In the middle of a robot joint a harness of Ø7.5 must pass through a motor shaft that spins at up to 2,420 rpm. Design what protects it. The same part tells an encoder at the rear where the joint's output stands.

Take z from the drive's mounting shoulder toward the output. The shaft's bore is Ø26, from z −62 to 58. At the output a flange turns with the joint: face at z 62, bore Ø25, three M3 threads on Ø32 at 30°, 150° and 270°, only 3 mm deep and open behind, where the end of the spinning shaft, Ø35 outside, stands 1 mm away. At the rear a plain bush of Ø25 supports the part at z −64. Behind it sits an encoder ring, bore 25, from z −70.1 to −65.6, locked by an M2 set screw. A circuit board follows at z −74.6.

A rubber grommet for a Ø22 hole guards the harness at the output end. No load beyond the cable's twist. 300 a year, two in each arm.

The part is a long thin tube with a flange, turned from 6061-T6. It carries almost no load, so light aluminium is enough.

The tube is Ø24.94 outside, which fits flange, bush and encoder ring and leaves 0.5 mm to the spinning shaft. The Ø22 bore takes the grommet and gives the harness room to twist. The wall between is about 1.5 mm.

A Ø40 × 3 rim rests on the output flange's face. It sets the tube square and turns it with the joint, so the encoder ring at the far end reads the output and not the motor. Three countersunk M3 × 6 screws hold it, with their heads just below the rim's surface, clear of the harness. Their tips end at z 58.9, 0.9 mm short of the spinning shaft, so longer screws must not go in: M3 × 8 would run into it.

The tube ends at z −70.1, level with the encoder ring's back and 4.5 mm short of the circuit board. The bush carries that end, so it can't touch the shaft. The bore's edges are chamfered 0.4 mm.

The part in build123d (millimetres):

```python
"""Cable tube 32."""

from dataclasses import dataclass, replace
from functools import cache
from build123d import *

GLAND_M = 25
TOOL_WAY = 6.4
TOOL_WAY_END = 30
TOOL_SOCKET_ANGLE = 90
TOOL_SOCKET_M = 8
PITCH = {2: 0.4, 2.5: 0.45, 3: 0.5, 4: 0.7, 5: 0.8, 6: 1, 10: 1.5}
CORE = {2.5: 2.05, 3: 2.5, 4: 3.3, 5: 4.2, 6: 5, 10: 8.5}
CLEAR = {2.5: 2.9, 3: 3.4, 4: 4.5, 5: 5.5, 6: 6.6, 10: 11}
SUNK = 2.24  # ISO 10642: head over thread
LENGTHS = (6, 8, 10, 12, 16, 20, 25, 30, 35, 40, 45, 50)
BOND = 0.06
EDGE = 0.5
BREAK = 0.3


def length(least):
    return next(n for n in LENGTHS if n >= least)


@dataclass(frozen=True)
class Plug:
    """A plug of the harness and its upright socket on a driver board."""
    name: str
    what: str
    poles: int
    long: float
    wide: float
    high: float  # the socket
    top: float  # the plug in it
    pitch: float = 0  # of a power plug's two pins
    hole: float = 0

    pins = property(lambda p: [Pos(0, s * p.pitch / 2) for s in (-1, 1)] if p.pitch else [Location()])


XT60 = Plug("Bus {} large", "XT60 {}, 2 poles, 30 A, 60 A peak", 2, long=15.5, wide=8.1, high=16, top=24, pitch=7.2, hole=4.5)
XT30 = Plug("Bus {} small", "XT30 {}, 2 poles, 15 A, 30 A peak", 2, long=10.2, wide=5.2, high=10.5, top=18, pitch=5, hole=1.8)
PHD10 = Plug("Signal {} large", "JST PHD {}, 10 poles, 3 A a pole", 10, long=11.9, wide=5, high=6.5, top=8.8)
PHD8 = Plug("Signal {} small", "JST PHD {}, 8 poles, 3 A a pole", 8, long=9.9, wide=5, high=6.5, top=8.8)


@dataclass(frozen=True)
class Board:
    """A driver board, and the brake and encoders that go with it."""
    name: str
    d: float
    hole: float
    aside: float  # how far the hole lies off the board's middle
    pcd: float
    screw: float
    post: float  # read board to driver board
    lead_r: float  # circle on which the motor's, brake's and encoder's leads rise
    lead: float  # bore of the motor lead's sleeve
    wire: float
    motor_r: float  # of the motor's socket
    ring_d: float
    read_hole: float
    bus: tuple  # power sockets, in and onward
    bus_r: tuple
    signal: Plug
    signal_r: float
    pad: tuple = None  # gap pad under each row of transistors: length, width, and how far from the motor's socket

    lead_hole = property(lambda b: b.lead + 2 * SLEEVE_T)
    motor_lead = property(lambda b: Rot(0, 0, MOTOR_LEAD) * Pos(b.lead_r, 0))
    encoder_lead = property(lambda b: Pos(b.lead_r, 0))
    brake_lead = property(lambda b: Pos(b.lead_r, -LEADS_APART))
    motor_socket = property(lambda b: Rot(0, 0, MOTOR_SOCKET) * Pos(b.motor_r, 0))
    encoder_socket = property(lambda b: b.encoder_lead * Pos(-2.5, 7) * Rot(0, 0, 90))
    brake_socket = property(lambda b: b.brake_lead * Pos(-7.5, 0))
    bus_sockets = property(lambda b: [Rot(0, 0, a) * Pos(r, 0) for a, r in zip((BUS_IN, BUS_OUT), b.bus_r)])
    signal_sockets = property(lambda b: polar(2 * b.signal_r, 0, (BUS_IN, BUS_OUT)))


LARGE = Board("large", d=84, hole=21, aside=5, pcd=74, screw=3, post=10, lead_r=35, lead=4.5, wire=2, motor_r=29.5, ring_d=56, read_hole=28,
              bus=(XT60, XT60), bus_r=(34, 34), signal=PHD10, signal_r=25.5, pad=(18, 6, 6.5))
SMALL = Board("small", d=56, hole=16, aside=0, pcd=48, screw=2.5, post=8, lead_r=22, lead=3, wire=1.2, motor_r=22, ring_d=35, read_hole=21,
              bus=(XT30, XT30), bus_r=(22, 22), signal=PHD8, signal_r=15)
PCB_T = 1.6
READ_POST = 6
RING_T = 4.5
RING_OFF = 1
MOTOR_LEAD, MOTOR_SOCKET, BUS_IN, BUS_OUT = 150, 182, 120, 60  # angles round the board, in degrees
LEADS_APART = 4
PILOT_H = 1.5
LIP, GENERATOR_HUB = 1.5, 2  # the rear bearing is bonded in between the housing's lip and the brake's spigot, and locates the shaft
SPRING_GAP, SPRING_NEST = 2, 2  # the front bearing slides; its nested wave washers press the shaft's shoulder on the rear one harder than the gear's peak thrust pulls
KEYWAY = {2: (1.2, 1), 3: (1.8, 1.4)}  # DIN 6885, by the key's width: depth in shaft and hub
SLEEVE_T = 0.4
TUBE_RIM = 3
TUBE_SCREW = 3
TUBE_SCREWS = (30, 150, 270)
SEAT_DOWELS = (1, 6)


@dataclass(frozen=True)
class Drive:
    """One size of joint. z runs toward the output, from the shoulder that the drive stands on in its housing."""
    size: int
    ratio: int
    d: float  # output bearing, and the pilot of the housing
    fixed_pcd: float
    spline_d: float
    output_pcd: float
    cup_d: float
    screw: int
    screws: int
    flange: float
    hat: float
    race: float
    spline: float
    plate: float
    floor: float  # of the link that is screwed to the output
    sink: float  # shoulder to the housing's mouth
    bore: float
    bearing: tuple  # name, bore, outside, width
    seal: tuple
    motor_d: float
    motor_l: float
    rotor: tuple
    wall: float
    brake_l: float
    key: tuple  # width and length
    spring: tuple  # a wave washer's thickness and width, and how far it is pressed
    v_ring: float
    board: Board

    face_z = property(lambda g: g.flange + PILOT_H)
    race_z = property(lambda g: g.flange + g.hat)
    heads_z = property(lambda g: g.race_z + g.race)
    spline_z = property(lambda g: g.heads_z + 1)
    hub_z = property(lambda g: g.spline_z - GENERATOR_HUB)
    plate_z = property(lambda g: g.spline_z + g.spline)
    front_z = property(lambda g: g.plate_z + g.bearing[3])
    output_z = property(lambda g: g.plate_z + g.plate)
    floor_z = property(lambda g: g.output_z + g.floor)
    boss_z = property(lambda g: g.front_z + 6)
    mouth_z = property(lambda g: g.boss_z + TUBE_RIM)
    rear_z = property(lambda g: -g.motor_l - 1)
    lip_z = property(lambda g: g.rear_z - LIP)
    bearing_z = property(lambda g: g.lip_z - g.bearing[3])
    back_z = property(lambda g: g.bearing_z - LIP)
    brake_z = property(lambda g: g.back_z - g.brake_l)
    ring_z = property(lambda g: g.brake_z - READ_POST + RING_OFF)
    read_z = property(lambda g: g.brake_z - READ_POST - PCB_T)
    board_z = property(lambda g: g.read_z - g.board.post)
    key_at = property(lambda g: Pos(g.journal / 2 - KEYWAY[g.key[0]][0], 0, (g.hub_z + g.plate_z) / 2) * Rot(0, 90, 0))
    spring_h = property(lambda g: SPRING_GAP - (SPRING_NEST - 1) * g.spring[0])
    tube_z = property(lambda g: g.read_z - RING_OFF - RING_T)
    journal = property(lambda g: g.bearing[1])
    tail = property(lambda g: g.journal - 1)
    tube_d = property(lambda g: g.bore + 3)
    seat_d = property(lambda g: g.d + (0.06 if g.d > 100 else 0))  # bored H7, or milled H9 where the boring head doesn't reach
    housing_d = property(lambda g: g.motor_d + 2 * g.wall)
    carrier_d = property(lambda g: g.spline_d + 2)
    spigot_d = property(lambda g: g.carrier_d + 6)
    plate_d = property(lambda g: g.spline_d + 5)
    boss_d = property(lambda g: g.bearing[2] + 6)
    dowel = property(lambda g: min(g.screw, 4))
    tube_rim = property(lambda g: g.tube_d + 15)
    link_dowel = property(lambda g: length(g.plate + 4))
    seat_dowel = property(lambda g: length(g.flange + 4))
    seat_dowels = property(lambda g: [k * 360 / g.screws for k in SEAT_DOWELS])
    hold = property(lambda g: 3 if g.screw > 3 else 2.5)  # the screws that hold a drive together outside its housing
    holds = property(lambda g: [k * 360 / g.screws for k in range(0, g.screws, 4)])
    hold_screw = property(lambda g: length(g.heads_z - 5))
    hold_z = property(lambda g: g.hold_screw + EDGE)
    fixed_screw = property(lambda g: length(g.heads_z + 1.5 * g.screw))
    link_screw = property(lambda g: length(g.floor_z - g.spline_z + 1.4 * g.screw))
    plate_screw = property(lambda g: length(g.output_z - g.spline_z + g.screw))
    brake_screw = property(lambda g: length(g.brake_l + 4))
    thread_l = property(lambda g: g.fixed_screw - g.heads_z + 2 * PITCH[g.screw])
    ring_l = property(lambda g: round(g.thread_l + 3 * PITCH[g.screw] + 3))  # metal behind the shoulder


S32 = Drive(32, 120, d=142, fixed_pcd=132, spline_d=110, output_pcd=100, cup_d=81, screw=5, screws=12, flange=6, hat=4, race=24, spline=14, plate=6, floor=8, sink=23,
            bore=22, bearing=("6807", 35, 47, 7), seal=(40, 47), motor_d=104, motor_l=26, rotor=(66, 44), wall=4, brake_l=20, key=(3, 12), spring=(0.7, 3, 1.5), v_ring=154, board=LARGE)
S14 = Drive(14, 100, d=70, fixed_pcd=64, spline_d=50, output_pcd=44, cup_d=36, screw=3, screws=8, flange=4, hat=3, race=14, spline=6, plate=4, floor=6, sink=10,
            bore=9, bearing=("6803", 17, 26, 5), seal=(20, 26), motor_d=50, motor_l=20, rotor=(32, 23), wall=3, brake_l=12, key=(2, 6), spring=(0.25, 2.2, 1.2), v_ring=86, board=SMALL)


def section(*corners):
    """Half section of a round piece, from corners (diameter, z) or (diameter, z, chamfer); a negative chamfer is a radius."""
    with BuildSketch(Plane.XZ) as sketch:
        Polygon(*[(d / 2, z) for d, z, *_ in corners], align=None)
        for d, z, size in (c for c in corners if len(c) == 3):
            corner = sketch.vertices().sort_by_distance((d / 2, z, 0))[0]
            chamfer(corner, size) if size > 0 else fillet(corner, -size)
    return sketch.sketch


def polar(pcd, z, angles):
    return [Rot(0, 0, a) * Pos(pcd / 2, 0, z) for a in angles]


@dataclass
class Holes:
    """Like holes, each going down from its place. kind: drill, tap, ream or flat (a counterbore or spot face)."""
    kind: str
    d: float
    depth: float
    at: list
    sunk: float = 0  # across the countersink
    blind: bool = False

    drill = property(lambda h: CORE[h.d] if h.kind == "tap" else h.d - 0.2 if h.kind == "ream" else h.d)
    drilled = property(lambda h: h.depth + (3 * PITCH[h.d] if h.kind == "tap" else 1 if h.kind == "ream" else 0))

    def moved(self, frame):
        return Holes(self.kind, self.d, self.depth, [frame * at for at in self.at], self.sunk, self.blind)

    def broken(self, by=BREAK):
        return replace(self, sunk=self.d + 2 * by)


def bore(table):
    """Cuts a table of holes in the part that is being built."""
    for h in table:
        mouth = [(h.sunk + 2, 1), (h.d, (h.d - h.sunk) / 2)] if h.sunk else [(h.d, 1)]
        point = [(h.drill, -h.depth), (h.drill, -h.drilled), (0, -h.drilled - 0.3 * h.drill)] if h.blind else [(0, -h.depth)]
        tool = Solid.revolve(section((0, 1), *mouth, (h.d, -h.depth), *point).face(), 360, Axis.Z)
        with Locations(*h.at):
            add(tool, mode=Mode.SUBTRACT)


FINE = {GLAND_M: 1.5, TOOL_SOCKET_M: 0.5}  # M25 x 1.5, M8 x 0.5
PITCH |= FINE
CORE |= {d: d - pitch for d, pitch in FINE.items()}


def tool_way():
    """The slot that takes the tool's lead from the axis out to its socket."""
    with BuildSketch() as slot, PolarLocations(TOOL_WAY_END / 2, 1, TOOL_SOCKET_ANGLE):
        SlotOverall(TOOL_WAY_END, TOOL_WAY)
    return slot.sketch


def tube_screws(g, z):
    return polar(g.tube_d + 7, z, TUBE_SCREWS)


SUNK_DEEP = 0.1


def cable_tube_section(g):
    """Its flange is screwed to the output flange, which sets it square and turns it."""
    tube, rim = g.tube_d - BOND, g.tube_rim
    return section((g.bore, g.tube_z, 0.4), (tube, g.tube_z, 0.4), (tube, g.boss_z), (rim, g.boss_z, 0.2), (rim, g.mouth_z, 0.3), (g.bore, g.mouth_z, 0.4))


def cable_tube_holes(g):
    return [Holes("drill", CLEAR[TUBE_SCREW], TUBE_RIM, tube_screws(g, g.mouth_z), sunk=SUNK * TUBE_SCREW + 2 * SUNK_DEEP)]


@cache
def make_cable_tube(g):
    with BuildPart() as tube:
        revolve(cable_tube_section(g), Axis.Z)
        bore(cable_tube_holes(g))
        if g is S14:
            extrude(Plane.XY.offset(g.mouth_z) * tool_way(), -TUBE_RIM - EDGE, mode=Mode.SUBTRACT)
    return tube.part


result = make_cable_tube(S32)
```
